Back half of a toy astronaut's helmet; 200,000 a year. Datum: the ears' axis at the parting plane, Y to the back, Z up.

- Front half: meets it at Y 0, 96.4 mm wide, from Z −20.5 to 34. Its 5 mm screw bosses end at Y −12 (X ±24, Z 19) and Y −9 (X ±29, Z −12.5).
- Neck: 44 × 28 mm, with a 2 mm lip at each side, underside at Z −18.3.
- Crown: 45 mm across; flange 47.4 mm, 1.2 thick, underside at Z 27.9.
- Ear caps: 23 mm across; flange 25.4 mm, 1.2 thick, inner face at X ±42.2, with a 1.4 mm notch at the back. The square grid of dimples on each must stay upright. They see a 90 N pull.
- Speaker: 28 mm, 5 deep, sounding backward, centred at Z 3. A clamp plate with holes at X ±19.5 presses on its basket, 3.1 mm forward of its rim.

The carton allows 40 mm behind the parting. A child may lean on the head with 120 N.

This half traps the neck, crown and ears and carries the speaker, and everything can be formed along Y. I mould it in ABS with a 1.4 mm wall, 35.3 mm deep.

Four tubes carry the screws' heads down to the front bosses. Each ends in a 1.5 mm floor and reaches 1.2 mm over its boss, which centres the halves. A lip 0.8 mm high lines up the rest of the seam.

The bottom rim is thickened to Z −18.5, so it hooks under the neck's lips with 0.2 mm to spare. Notched ribs hold the crown's flange. Each ear gets a thicker seat all round: with the front half it bears on 84 mm², so 90 N makes 1.1 MPa. A small key enters the ear's notch and keeps it upright.

The speaker's rim sits at Y 28 in a 28.2 mm ring, in front of 19 holes, 2.4 mm wide at the skin. Two bosses beside it take the clamp's screws. Behind the rim the ring's bore tapers from 25 mm at the rim's seat to 24.8 mm at the back wall, so that its core draws out forward. A bore that widened to 25.2 mm at the wall would catch the core by 0.1 mm a side.

The model, in build123d:

```python
"""Head rear."""

import math
from functools import cache, partial
from itertools import pairwise
from build123d import *

FRONT = -1
REAR = 1
HEAD_WALL = 1.4
STEP, LIP_H = 0.7, 0.8  # in every seam the rear half's lip enters the front half, so far under the skin
PAST = LIP_H + 0.7  # an opening in a seam reaches this far past the parting
RIB = 1.2
PLATE = 1.5  # the floor under a screw's head
SKIN_DRAFT, DRAFT, POST_DRAFT, PIN_DRAFT = 1.5, 1, 0.8, 0.6
GAP = 0.1  # round a piece that is trapped
FAR = 45  # beyond every skin
PILOT_D, CLEAR_D = 1.9, 2.6  # the pilot at its mouth
BOSS_D, WELL_D, WELL_BORE = 5, 7.8, 5
SKIRT = 1.2  # a well reaches over its boss and centres it
HEAD_Z = 151
HEAD = [(-20.5, 34, 24, 2.4), (-19, 38.3, 26.5, 2.4), (-15, 43.3, 30, 2.4), (-8, 47, 33.5, 2.35), (0, 48.2, 35.3, 2.3), (9, 47, 35, 2.3),
        (17, 43.5, 32.8, 2.25), (24.5, 37, 29, 2.2), (29.5, 29.8, 25.3, 2.1), (32.2, 23.3, 22.3, 2), (34, 14, 14, 2)]
HEAD_SCREWS = [(-24, 19, -12), (24, 19, -12), (-29, -12.5, -9), (29, -12.5, -9)]  # x, z, depth of the joint
CROWN_R = 22.5
CROWN_SEAT = 27.9
EAR_R = 11.5
EAR_SEAT = 42.2
EAR_TIP = 53
FLANGE = 1.2  # of crown and ears
SPEAKER_Y, SPEAKER_Z = 28, 3
GRILLE_HOLE, GRILLE_PITCH = 2.2, 4.8
CLAMP_SCREW_X = 19.5
NECK_HALF = 22
NECK_DEPTH = 14
NECK_LIP = 132.7
SPEAKER_D = 28
SPEAKER_TRAY = 2.6
CLAMP_Y = SPEAKER_Y - SPEAKER_TRAY - 0.5  # the back of the speaker's basket


def slope(angle):
    return math.tan(math.radians(angle))


def at(x, z, angle=0, y=0):
    """A place in the front view, turned anticlockwise by angle."""
    return Pos(x, y, z) * Rot(0, -angle, 0)


def fair(rows, count=240):
    """Many rows at even steps, on curves that pass through the given ones and never overshoot them."""
    rows = [r if len(r) == 6 else (r[0], -r[1], *r[1:], r[3]) for r in rows]
    steps = [math.hypot(b[0] - a[0], max(abs(v - u) for u, v in zip(a[1:4], b[1:4]))) for a, b in pairwise(rows)]
    rates = [[(v - u) / h for u, v in zip(a, b)] for (a, b), h in zip(pairwise(rows), steps)]
    slopes = [rates[0], *([2 * p * q / (p + q) if p * q > 0 else 0 for p, q in zip(a, b)] for a, b in pairwise(rates)), rates[-1]]
    out = []
    for i in range(count + 1):
        s, k = i * sum(steps) / count, 0
        while k < len(steps) - 1 and s > steps[k]:
            s, k = s - steps[k], k + 1
        t, h = s / steps[k], steps[k]
        out.append([(1 + 2 * t) * (1 - t) ** 2 * a + t * (1 - t) ** 2 * h * p + t * t * (3 - 2 * t) * b + t * t * (t - 1) * h * q
                    for a, b, p, q in zip(rows[k], rows[k + 1], slopes[k], slopes[k + 1])])
    return out


def section(z, x0, x1, depth, n0, n1, side, tilt):
    """Half a superellipse from x1 round to x0. It leans in and tilts as it leaves the parting: that is the skin's draft."""
    mid, half, count = (x0 + x1) / 2, (x1 - x0) / 2, 16
    lean = min(slope(SKIN_DRAFT) * depth, half / 3)
    turns, points = [math.pi * k / count for k in range(count + 1)], []
    for turn in turns:
        c, s = math.cos(turn), round(math.sin(turn), 12)
        n = n1 if c > 0 else n0
        r = (abs(c) ** n + s**n) ** (-1 / n)
        points.append(Vector(mid + (half - lean * r * s) * r * c, side * depth * r * s, z + tilt * depth * r * s))
    ways = [Vector(-lean, way * side * depth, way * tilt * depth) for way in (1, -1)]
    return Edge.make_spline(points, ways, parameters=turns, scale=False)


@cache
def lofted(rows, side, inset, count):
    fine, wires = fair(rows), []
    low, high = fine[0][0], fine[-1][0]
    for row in fine[:: (len(fine) - 1) // count]:
        share = (row[0] - low) / (high - low)
        z, (x0, x1, depth) = row[0] + inset * (1 - 2 * share), row[1:4]
        if inset:  # the envelope of a ball that rolls along the profiles
            near = [(r, math.copysign(math.sqrt(max(inset**2 - (r[0] - z) ** 2, 0)), inset)) for r in fine if abs(r[0] - z) <= abs(inset) + 1e-9]
            pick = min if inset > 0 else max
            x0, x1, depth = (way * pick(way * r[i] - d for r, d in near) for i, way in ((1, -1), (2, 1), (3, 1)))
        edges = [section(z, x0, x1, depth, *row[4:], s, abs(side) * slope(SKIN_DRAFT) * (1 - 2 * share)) for s in ([side] if side else [FRONT, REAR])]
        wires.append(Wire(edges + [Edge.make_line((x0, 0, z), (x1, 0, z))] * abs(side)))
    return Solid.make_loft(wires)


def skin(rows, side, inset=0, place=Location()):
    """The smooth body through rows, on one side of the parting or on both, with its faces moved in by inset."""
    return place * lofted(tuple(rows), side, inset, min(4 * (len(rows) // 2) + 4, 24) if len(rows) < 14 else 30)


def band(circles, y):
    """The wire that runs anticlockwise round circles (x, z, radius); a negative radius is an inside corner."""
    normals = []
    for (x0, z0, r0), (x1, z1, r1) in pairwise([*circles, circles[0]]):
        normals.append(math.atan2(z1 - z0, x1 - x0) - math.acos((r0 - r1) / math.hypot(x1 - x0, z1 - z0)))
    edges = []
    for k, circle in enumerate(circles):
        on = lambda c, a: (c[0] + c[2] * math.cos(a), y, c[1] + c[2] * math.sin(a))
        start, end = normals[k - 1], normals[k]
        sweep = (end - start) % math.tau - (math.tau if circle[2] < 0 else 0)
        edges.append(Edge.make_three_point_arc(on(circle, start), on(circle, start + sweep / 2), on(circle, end)))
        edges.append(Edge.make_line(on(circle, end), on(circles[(k + 1) % len(circles)], end)))
    return Wire(edges)


def outline(corners, y, grow=0):
    """The wire through corners (x, z, radius), which run anticlockwise, moved outward by grow."""
    circles = []
    for before, (x, z, r), after in zip([corners[-1], *corners], corners, [*corners[1:], corners[0]]):
        a, b = Vector(x - before[0], z - before[1]).normalized(), Vector(after[0] - x, after[1] - z).normalized()
        bulge = math.copysign(1, a.cross(b).Z)
        radius = bulge * max(r + bulge * grow, 0.2)
        centre = Vector(x, z) + Vector(a.Y + b.Y, -a.X - b.X) * ((grow - radius) / (1 + a.dot(b)))
        circles.append((centre.X, centre.Y, radius))
    return band(circles, y)


def oblong(x0, x1, z0, z1, radius=0.3):
    return [(x0, z0, radius), (x1, z0, radius), (x1, z1, radius), (x0, z1, radius)]


def prism(corners, y0, y1, grow=0, draft=DRAFT):
    """An outline drawn from y0 to y1; it narrows on the way by draft (a negative one widens it)."""
    return Solid.make_loft([outline(corners, y0, grow), outline(corners, y1, grow - slope(draft) * abs(y1 - y0))], ruled=True)


def turned(profile, x=0, z=0):
    """A profile of (radius, y), turned about the line along Y through x, z."""
    face = Face(Wire.make_polygon([(r, y, 0) for r, y in profile]))
    return at(x, z, 100) * Solid.revolve(face, 360, Axis.Y)


def post(x, z, y0, y1, d, draft=POST_DRAFT, bore=0):
    """A round post of diameter d at y0, which narrows toward y1 by draft (a negative one widens it)."""
    return turned([(bore / 2, y0), (d / 2, y0), (d / 2 - slope(draft) * abs(y1 - y0), y1), (bore / 2, y1)], x, z)


def socket(x, z, y0, y1, d, bore):
    """A tube with its mouth at y0, which has a lead-in, and its root at y1."""
    lead = math.copysign(0.3, y1 - y0)
    return turned([(bore / 2, y0 + lead), (bore / 2 + 0.3, y0), (d / 2, y0), (d / 2 + slope(POST_DRAFT) * abs(y1 - y0), y1),
                   (bore / 2 - slope(PIN_DRAFT) * abs(y1 - y0), y1)], x, z)


def boss(x, z, y, side=FRONT):
    """A screw boss that stands on that side's wall and ends at y."""
    return socket(x, z, y, side * FAR, BOSS_D, PILOT_D)


def well(x, z, _):
    """The tube in a rear shell that carries a screw's head down to its boss, as far as the parting."""
    return post(x, z, 0, FAR, WELL_D, -DRAFT)


def well_bore(x, z, y):
    seat, skirt = y + PLATE, BOSS_D / 2 + GAP
    return turned([(0, y - SKIRT), (skirt + 0.25, y - SKIRT), (skirt - 0.05, y), (CLEAR_D / 2, y), (CLEAR_D / 2, seat), (WELL_BORE / 2, seat),
                   (WELL_BORE / 2 + slope(POST_DRAFT) * (FAR - seat), FAR), (0, FAR)], x, z)


def sink_wells(screws):
    """Ends the wells of a rear shell, which reach past the parting, and bores them."""
    add([post(x, z, 0, y - SKIRT, WELL_D) for x, z, y in screws])
    add([well_bore(*screw) for screw in screws], mode=Mode.SUBTRACT)


def seam(form, outer, inner, depth):
    """The band of a shell's rim between two insets of its form, drawn from the parting toward the front."""
    faces = [[face for face in form(inset).faces().filter_by(Plane.XZ) if abs(face.center().Y) < GAP] for inset in (outer, inner)]
    return [Solid.extrude(ring, (0, -depth, 0)) for face in faces[0] for ring in face.cut(*faces[1]).faces()]


def lip(form, wall):
    return seam(form, STEP + GAP, wall - GAP / 2, LIP_H)


def pair(shape):
    """A feature and its mirror image on the robot's other side."""
    return [shape, shape.mirror(Plane.YZ)]


def head_seats(side, grow=0):
    """Openings in the seam for the crown, the ears and the neck."""
    def seat(radius, back, end):
        bore, rim, low, high = radius + GAP + grow, radius + FLANGE + 2 * GAP + grow, back - GAP - grow, back + FLANGE + GAP + grow
        return Face(Wire.make_polygon([(0, 0, low), (rim, 0, low - 0.05), (rim, 0, high), (bore, 0, high), (bore, 0, end), (0, 0, end)]))

    crown = Solid.revolve(seat(CROWN_R, CROWN_SEAT, FAR), 360, Axis.Z)
    ear = Rot(0, 90, 0) * Rot(0, 0, -90 * side) * Solid.revolve(seat(EAR_R, EAR_SEAT, 2 * EAR_TIP), 360, Axis.Z)
    neck = prism(oblong(-NECK_HALF, NECK_HALF, HEAD[0][0] - 5, HEAD[0][0] + 4), -side * PAST, side * (NECK_DEPTH + GAP + grow), 2 * GAP + grow)
    if side == REAR and not grow:  # a key for the notch in the ear's flange
        ear -= prism(oblong(EAR_SEAT - 1, EAR_TIP, -RIB / 2, RIB / 2), EAR_R + 4 * GAP, FAR, draft=0)
    return [Rot(0, 0, -90 * side) * crown, *pair(ear), neck]


def head_ribs(side):
    """Ribs behind the flanges of the crown and the ears, a thicker seat round each ear, and a ribbed rim under the neck's lip."""
    crown = prism(oblong(7, 7 + RIB, CROWN_SEAT - 3, FAR), side * 17, side * FAR, draft=-POST_DRAFT)
    ear = prism(oblong(EAR_SEAT - 3, 2 * EAR_TIP, -RIB / 2, RIB / 2), side * 7, side * FAR, draft=-POST_DRAFT)
    collar = prism(oblong(EAR_SEAT + 2 * GAP, 2 * EAR_TIP, -FAR, FAR), 0, side * FAR, draft=-POST_DRAFT)
    edge, top = NECK_HALF + 2.5, NECK_LIP - HEAD_Z - 2 * GAP
    rim = prism(oblong(-edge - 0.5, edge + 0.5, -FAR, top), 0, side * FAR, draft=-PIN_DRAFT)
    beside = prism(oblong(edge, edge + RIB, -FAR, top + 2), 0, side * FAR, draft=-PIN_DRAFT)
    return [*pair(crown), *pair(ear), *pair(collar), rim, *pair(beside)]


def grille():
    """Places of the sound holes."""
    rings = [(0, 1), (GRILLE_PITCH, 6), (2 * GRILLE_PITCH, 12)]
    return [(r * math.cos(math.tau * k / n), SPEAKER_Z + r * math.sin(math.tau * k / n)) for r, n in rings for k in range(n)]


@cache
def make_head_rear():
    r = SPEAKER_D / 2
    with BuildPart() as room:
        add(skin(HEAD, REAR, HEAD_WALL))
        # the speaker's ring; its bore narrows toward the back wall, so that the core draws out forward
        add(turned([(r - 1.8, FAR), (r - 1.5, SPEAKER_Y), (r + GAP, SPEAKER_Y), (r + 2 * GAP, CLAMP_Y + GAP), (r + 1.2, CLAMP_Y + GAP), (r + 1.5, FAR)], 0, SPEAKER_Z), mode=Mode.SUBTRACT)
        add([*head_ribs(REAR), *(well(*screw) for screw in HEAD_SCREWS), *pair(boss(CLAMP_SCREW_X, SPEAKER_Z, CLAMP_Y, REAR))], mode=Mode.SUBTRACT)
    with BuildPart() as shell:
        add(skin(HEAD, REAR))
        add(room.part, mode=Mode.SUBTRACT)
        add(lip(partial(skin, HEAD, FRONT), HEAD_WALL))
        add([*head_seats(REAR), *(post(x, z, SPEAKER_Y, FAR, GRILLE_HOLE, -POST_DRAFT) for x, z in grille())], mode=Mode.SUBTRACT)
        sink_wells(HEAD_SCREWS)
    return shell.part


result = make_head_rear()
```
